The upper run of a robot's track is 620 mm long and would sag. We need a rail under each of its two roller chains. The run weighs about 1.8 kg, shared by two rails, and passes at up to 1 m/s in either direction, wet and gritty.

Datum: midway between two support posts, which are 300 mm apart and 16 mm in diameter; an M6 screw into each end clamps a rail there. The undersides of the chain's rollers pass 13.8 mm above the screws' axis. The link plates leave 7.75 mm between them, and reach 1.7 mm below the rollers.

In the rail's own plane, a sprocket's teeth begin 253 mm from the datum at one end, and an idler's rim 270 mm at the other. Eighty a year; they will wear, so they should be simple to replace.

The load is small, about 9 N a rail, so sliding and wear decide. HDPE slides on steel rollers without grease, which would hold grit, and it doesn't corrode.

The rail is a flat strip 480 × 24 × 6 mm, routed from sheet. At 6 mm it runs between the link plates with almost 0.9 mm a side, and the rollers ride on its edge. At each end that edge falls 5 mm over 30 mm and the corners are rounded, so a sagging chain is led up instead of striking a step. Both ramps are alike because the track runs both ways.

A round 10.2 mm hole and a slot of 10.2 × 14.5 mm along the strip, 300 mm apart, sit 13.8 mm below the running edge. The strip is replaced after 2 mm of wear, before the link plates come down onto the posts. The strip ends 13 mm short of the sprocket. It has no hand, so one spare fits all four places.

In the sun, 30 °C warmer than when it was fitted, HDPE grows about 1.4 mm more over those 300 mm than the aluminium hull that carries the posts. Two round 6.6 mm holes would give only 0.6 mm, and the strip, clamped at both posts, would bow sideways against the link plates. So the hole and the slot each take a steel sleeve, 10 mm outside, 6.4 mm inside and 6.3 mm long, 0.3 mm more than the strip is thick. The screws clamp the sleeves and the strip can slide, by over 2 mm each way from the slot's middle.

The strip can also move 0.3 mm sideways, which still leaves almost 0.6 mm to the link plates. The longer sleeves would push the outer rail another 0.3 mm outward, so the posts' designer is asked to make the posts 97.1 mm long instead of 97.4 mm.

CAD program (FreeCAD, mm):

```python
"""Guide strip. The chain's rollers run on the edge at y = 0."""

import math
import FreeCAD as App
import Part
from FreeCAD import Vector

SLEEVE_HOLE, SLEEVE_SLOT = 10.2, 14.5  # for sleeves of 10 mm, which the screws clamp; in the slot the strip slides as it grows and shrinks
TRACK_H = 250
CHAIN_PITCH = 12.7
TAB_H = 8.9
TEETH = 24
SLAT_T = 8
PITCH_R = CHAIN_PITCH / 2 / math.sin(math.pi / TEETH)
LOW_Z = PITCH_R + TAB_H + SLAT_T
HIGH_Z = TRACK_H - LOW_Z
WHEEL_D = 88.7
GUIDE_L = 480
GUIDE_H = 24
GUIDE_T = 6
GUIDE_Y = 150
GUIDE_RAMP = (30, 5)
POST_Z = 215
GUIDE_TOP = HIGH_Z + WHEEL_D / 2

end, (run, drop) = GUIDE_L / 2, GUIDE_RAMP
points = [(-end, -GUIDE_H), (end, -GUIDE_H), (end, -drop), (end - run, 0), (run - end, 0), (-end, -drop)]
outline = Part.makePolygon([Vector(x, y, 0) for x, y in points + points[:1]])
strip = Part.Face(outline).extrude(Vector(0, 0, GUIDE_T))
upright = [e for e in strip.Edges if abs(e.CenterOfMass.z - GUIDE_T / 2) < 1e-3]
strip = strip.makeFillet(drop, upright)

y, r = POST_Z - GUIDE_TOP, SLEEVE_HOLE / 2
hole = Part.makeCylinder(r, GUIDE_T, Vector(-GUIDE_Y, y, 0))

left, right = GUIDE_Y - SLEEVE_SLOT / 2 + r, GUIDE_Y + SLEEVE_SLOT / 2 - r
slot = Part.Face(Part.Wire([
    Part.LineSegment(Vector(left, y - r, 0), Vector(right, y - r, 0)).toShape(),
    Part.Arc(Vector(right, y - r, 0), Vector(right + r, y, 0), Vector(right, y + r, 0)).toShape(),
    Part.LineSegment(Vector(right, y + r, 0), Vector(left, y + r, 0)).toShape(),
    Part.Arc(Vector(left, y + r, 0), Vector(left - r, y, 0), Vector(left, y - r, 0)).toShape(),
])).extrude(Vector(0, 0, GUIDE_T))

result = strip.cut(hole).cut(slot)
Part.show(result)
```
